Design the shutter that closes a robot's parcel bay. It slides round a vertical axis, between the bay's liner and the outer cover. Datum: that axis and the plate under the bay; y points out of the opening.

- The opening reaches 39° each side of y, from 19 to 241 mm high. The shutter turns 84° and must then leave it clear.
- The liner's mouth has a radius of 191.5 mm, the cover's inside 199 mm.
- It hangs from two steel tabs with outer faces at y = 178, and M4 threads at x = ±60, 258 mm high.
- Its foot runs in channels between radii 193 and 197 mm, from 2.5 to 12 mm high.
- The plate above lies at 282 mm.
- An order sliding in the bay pushes outward with 25 N. The drive can press an upright edge with 14 N.
- Guests see and touch it. 3,000 a year.

The shutter has to cover 39° each side when shut and be out of the way after 84°, so its half span must lie between 39 and 45°. I take 43°: 4° of overlap shut, nearly 2° clear when open.

It is a plain curved wall of ABS, 3 mm thick, with its outside at radius 196.5. That leaves 2 mm to the liner, 2.5 mm to the cover and 0.5 mm each side in the channels. It runs from 5 to 268 mm high, so the foot sits 7 mm deep in the channels and clears their floor by 2.5 mm. They share the 25 N with the tabs.

Injection moulding gives a finished face and the two screw bosses in one shot, pulled straight outward. The bosses reach in to the tabs at y = 178. Each screw head sits in a 9 mm well over a 2.5 mm floor, below the outer surface, so nothing scrapes the cover.

The drive can press an upright edge against a guest's hand with 14 N, and a square corner would bear on it along a sharp line. So both corners of each upright edge have a 1 mm radius. That leaves 1 mm of the 3 mm wall flat between them, so the edge still reaches the full 43°.

The part in CadQuery (millimetres):

```python
"""Door. Its origin lies on the pivot's axis, on the plate below."""

import math
import cadquery as cq

WALL = 3
DRAFT = 1
PLATE_T = 4
STOREY = 286
CLEAR = STOREY - PLATE_T
DOOR_R = 196.5
DOOR_SPAN = 86
DOOR_LOW = 5
DOOR_HIGH = 268
EDGE_R = 1  # radius of the upright edges' corners, which can press on a hand
ARM_TOP = CLEAR - 12
TAB_X = 60
TAB_Y = 178
TAB_HOLE = 12
WELL_D = 9
WELL_FLOOR = 2.5
CLEAR_M4 = 4.5
Y = cq.Vector(0, 1, 0)
SIDES = (-1, 1)


def sin(degrees):
    return math.sin(math.radians(degrees))


def cos(degrees):
    return math.cos(math.radians(degrees))


def tan(degrees):
    return math.tan(math.radians(degrees))


def polar(r, degrees):
    return r * cos(degrees), r * sin(degrees)


def peg(at, way, d, length, draft=0.0):
    """A round peg that starts with diameter d and widens by its draft."""
    at = cq.Vector(at)
    if draft:
        return cq.Solid.makeCone(d / 2, d / 2 + length * tan(draft), length, at, way)
    return cq.Solid.makeCylinder(d / 2, length, at, way)


def screw_well(seat, way, length, hole=CLEAR_M4):
    """The sunk room for an M4 screw's head over a floor that lies on seat."""
    seat = cq.Vector(seat)
    return [peg(seat + way * WELL_FLOOR, way, WELL_D, length, DRAFT), peg(seat - way, way, hole, WELL_FLOOR + 2)]


DOOR_SEATS = [(s * TAB_X, TAB_Y, ARM_TOP - TAB_HOLE) for s in SIDES]


def door_room():
    room = cq.Workplane("XY", origin=(0, 0, -60)).circle(DOOR_R - WALL).extrude(STOREY + 120)
    for at in DOOR_SEATS:
        room = room.cut(cq.Workplane(obj=peg(at, Y, WELL_D + 4.5, 20, DRAFT)))
    return room


door = (
    cq.Workplane("XY", origin=(0, 0, DOOR_LOW))
    .moveTo(0, 0)
    .lineTo(*polar(DOOR_R, 90 - DOOR_SPAN / 2))
    .threePointArc((0, DOOR_R), polar(DOOR_R, 90 + DOOR_SPAN / 2))
    .close()
    .extrude(DOOR_HIGH - DOOR_LOW)
    .cut(door_room())
    .edges("|Z")
    .fillet(EDGE_R)
)
for at in DOOR_SEATS:
    for hollow in screw_well(at, Y, 20):
        door = door.cut(cq.Workplane(obj=hollow))

result = door
```
